Two of these parts on the front of a grinder's table set its stroke, anywhere up to 85 mm: the outer edge of each trips one of two inductive sensors, at which the table reverses, and the setter slides them along a T-slot with a 10 mm throat. From the slot's middle and the table's side, the sensors' 12 mm noses look up from 17.5 mm below and 14 mm out, 183 mm apart, and respond to steel within 2 mm; a lever's base reaches up to 18 mm below the slot, and other sensors, whose noses face the table 34.5 mm out, must not respond. Coolant and oil splash the place, there is no load but the part's own weight as the table reverses, and 40 are needed a year.

The sensors respond to steel, so the dog is a C45 block, milled and blackened.

Its width sets the longest stroke. With both dogs pushed together their outer edges are 2 × 49 = 98 mm apart, and 183 − 98 leaves 85 mm. Moving them apart shortens the stroke.

The underside lies 16 mm below the slot's middle, 1.5 mm above the sensors, within their 2 mm reach, and 2 mm above the lever's base. The block is 28 mm deep, so the sensor, 14 mm out, looks at its middle. Its front stays 6.5 mm from the sensors that face the table, too far to trip them. It stands 58 mm above the slot.

A tongue 9.9 mm wide and 3 mm deep runs along the whole back and keeps the dog square in the slot, so a single M8 screw into a T-nut is enough and the setter loosens only one. The screw's head is sunk. The front's upright edges are rounded by 3 mm for the hand.

CAD program (build123d, mm):

```python
"""Stroke dog."""

import math
from build123d import *

X, Y, Z = Vector(1, 0, 0), Vector(0, 1, 0), Vector(0, 0, 1)
ADD, CUT = Mode.ADD, Mode.SUBTRACT
STANDING = (Align.CENTER, Align.CENTER, Align.MIN)
PITCH = {3: 0.5, 4: 0.7, 5: 0.8, 6: 1, 8: 1.25, 10: 1.5, 12: 1.75, 16: 2}
CLEARANCE = {3: 3.4, 4: 4.5, 5: 5.5, 6: 6.6, 8: 9, 10: 11, 12: 13.5}
COUNTERBORE = {3: 6.5, 4: 8, 5: 10, 6: 11, 8: 15, 10: 18, 12: 20}
CAP_HEAD = {3: (5.5, 2.5), 4: (7, 3), 5: (8.5, 4), 6: (10, 5), 8: (13, 6), 10: (16, 8), 12: (18, 10)}  # across, key
BUTTON_HEAD = {3: (5.7, 1.65, 2), 4: (7.6, 2.2, 2.5), 5: (9.5, 2.75, 3), 6: (10.5, 3.3, 4)}  # across, high, key
HEXAGON = {6: (10, 4, 5.2), 8: (13, 5.3, 6.8), 10: (16, 6.4, 8.4), 12: (18, 7.5, 10.8)}  # flats, head, nut
CAP = "ISO4762"
BUTTON = "ISO7380"
HEX = "ISO4017"


def facing(at, way, across=None):
    """A place whose z points along way, and whose x points along across."""
    way = Vector(way)
    return Plane(at, x_dir=across or (Y * way.X if abs(way.X) > 0.99 else X), z_dir=way).location


def both(half, middle=0):
    return (middle - half, middle + half)


def polar(radius, angle, centre=(0, 0)):
    return (centre[0] + radius * math.cos(math.radians(angle)), centre[1] + radius * math.sin(math.radians(angle)))


class Screws:
    """Like screws of one joint: places under their heads, the way the heads look, and the grip down to the tapped face."""

    def __init__(self, kind, d, length, way, grip, places):
        self.kind, self.d, self.length, self.way, self.grip, self.places = kind, d, length, way, grip, places
        self.standard = f"{kind} M{d}x{length}"

    def seats(self, frame=Location(), down=0):
        return [frame * facing(at, self.way) * Pos(0, 0, -down) for at in self.places]

    def clear(self, frame=Location(), sunk=0):
        """Drills the clearance holes, with counterbores if the heads are sunk."""
        r, wide = CLEARANCE[self.d] / 2, COUNTERBORE[self.d] / 2
        top = [(0, r), (0, wide), (sunk, wide), (sunk, 0)] if sunk else [(0, r), (0, 0)]
        sink([(-self.grip, 0), (-self.grip, r), *top], self.seats(frame))

    def tap(self, frame=Location(), through=0):
        add(self.tapped(frame, through), mode=CUT)

    def tapped(self, frame, through=0):
        """The tapped holes, through a wall, or blind: two pitches past the tip, and drilled two more."""
        r, pitch = self.d / 2, PITCH[self.d]
        deep = through or math.ceil(self.length - self.grip + 2 * pitch)
        core = [(-deep, 0)] if through else [(-deep, r - pitch / 2), (-deep - 2 * pitch, r - pitch / 2), (-deep - 2 * pitch, 0)]
        return holes([(0, 0), (0, r), (-deep, r), *core], self.seats(frame, self.grip))

    def piece(self):
        return make_screw(self.kind, self.d, self.length)

    def copies(self, *frames):
        return copies(self.piece(), [seat for frame in frames for seat in self.seats(frame)])


T_SLOT = (10, 10, 16, 18)
DOG_DEEP = 28
DOG_LAND = 33
DOG_SIZE = (both(24.5), (-16, 58))
DOG_TONGUE = 3
DOG_SCREW = Screws(CAP, 8, 35, -Y, 19, [(0, -19, 0)])


def copies(piece, places, frame=Location()):
    return [frame * place * piece for place in places]


def outline(points):
    """A sketch through the corners (u, v) or (u, v, radius)."""
    area = sum(a[0] * b[1] - b[0] * a[1] for a, b in zip(points, [*points[1:], points[0]]))
    with BuildSketch() as sketch:
        Polygon(*[p[:2] for p in (points if area > 0 else points[::-1])], align=None)
        for u, v, *radius in points:
            if radius and radius[0]:
                fillet(sketch.vertices().sort_by_distance((u, v, 0))[0], radius[0])
    return sketch.sketch


def prism(shape, axis, span, mode=ADD):
    """Extrudes corners or a sketch over a span of an axis; (u, v) are (y, z) on X, (x, z) on Y and (x, y) on Z."""
    plane = Plane.YZ if axis is X else Plane.XZ if axis is Y else Plane.XY
    sketch = outline(shape) if isinstance(shape, list) else shape
    extrude(Pos(axis * min(span)) * plane.location * sketch, amount=abs(span[1] - span[0]), dir=axis, mode=mode)


def block(xs, ys, zs, mode=ADD, r=0, axis=Z):
    """A block between these limits; its edges along the axis have radius r."""
    us, vs, span = (ys, zs, xs) if axis is X else (xs, zs, ys) if axis is Y else (xs, ys, zs)
    prism(oblong(us, vs, r), axis, span, mode)


def oblong(us, vs, r=0):
    return [(us[0], vs[0], r), (us[1], vs[0], r), (us[1], vs[1], r), (us[0], vs[1], r)]


def boss(d, places, way, length, mode=ADD):
    """Cylinders from a point, or from each of a list, along a way."""
    with Locations(*[Plane(at, z_dir=way).location for at in (places if isinstance(places, list) else [places])]):
        Cylinder(d / 2, length, align=STANDING, mode=mode)


def bore(d, places, way, depth):
    boss(d, places, way, depth, CUT)


def turn(profile, axis=Z, mode=ADD, at=(0, 0, 0)):
    """Revolves the corners (place along the axis, radius[, fillet]) about the axis through at."""
    plane = Plane(at, x_dir=axis, z_dir=Y if axis is Z else Z)
    revolve(plane.location * outline(profile), Axis(at, axis), mode=mode)


def holes(profile, places):
    with BuildPart() as hole:
        turn(profile)
    return copies(hole.part, places)


def sink(profile, places):
    """Cuts a stepped hole at each place."""
    add(holes(profile, places), mode=CUT)


def hexagon(flats, axis, span, mode=ADD, centre=(0, 0)):
    prism([polar(flats / math.sqrt(3), 60 * k, centre) for k in range(6)], axis, span, mode)


def make_screw(kind, d, length):
    with BuildPart() as screw:
        shank = [(-length, 0), (-length, 0.4 * d), (0.1 * d - length, d / 2), (0, d / 2)]
        if kind == CAP:
            across, key = CAP_HEAD[d]
            turn([*shank, (0, across / 2), (0.9 * d, across / 2), (d, 0.45 * across), (d, 0)])
            hexagon(key, Z, (0.45 * d, d), CUT)
        elif kind == BUTTON:
            across, high, key = BUTTON_HEAD[d]
            turn([*shank, (0, across / 2), (0.15 * high, across / 2), (0.65 * high, 0.39 * across), (high, 0.25 * across), (high, 0)])
            hexagon(key, Z, (0.4 * high, high), CUT)
        else:
            turn([*shank, (0, 0)])
            if kind == HEX:
                hexagon(HEXAGON[d][0], Z, (0, HEXAGON[d][1]))
            else:
                hexagon(d / 2, Z, (-0.4 * d, 0), CUT)
    return screw.part


def dog(xs, zs, land=None):
    with BuildPart() as body:
        r = 0 if land else 3
        prism([(xs[0], 0), (xs[1], 0), (xs[1], -DOG_DEEP, r), (xs[0], -DOG_DEEP, r)], Z, zs)
        if land:
            block(land[0], (-DOG_LAND, -DOG_DEEP), land[1])
        block(xs, (0, DOG_TONGUE), both(T_SLOT[0] / 2 - 0.05))
        bore(CLEARANCE[DOG_SCREW.d], (0, 0, 0), Y, DOG_TONGUE)
        DOG_SCREW.clear(sunk=10)
    return body.part


result = dog(*DOG_SIZE)
```
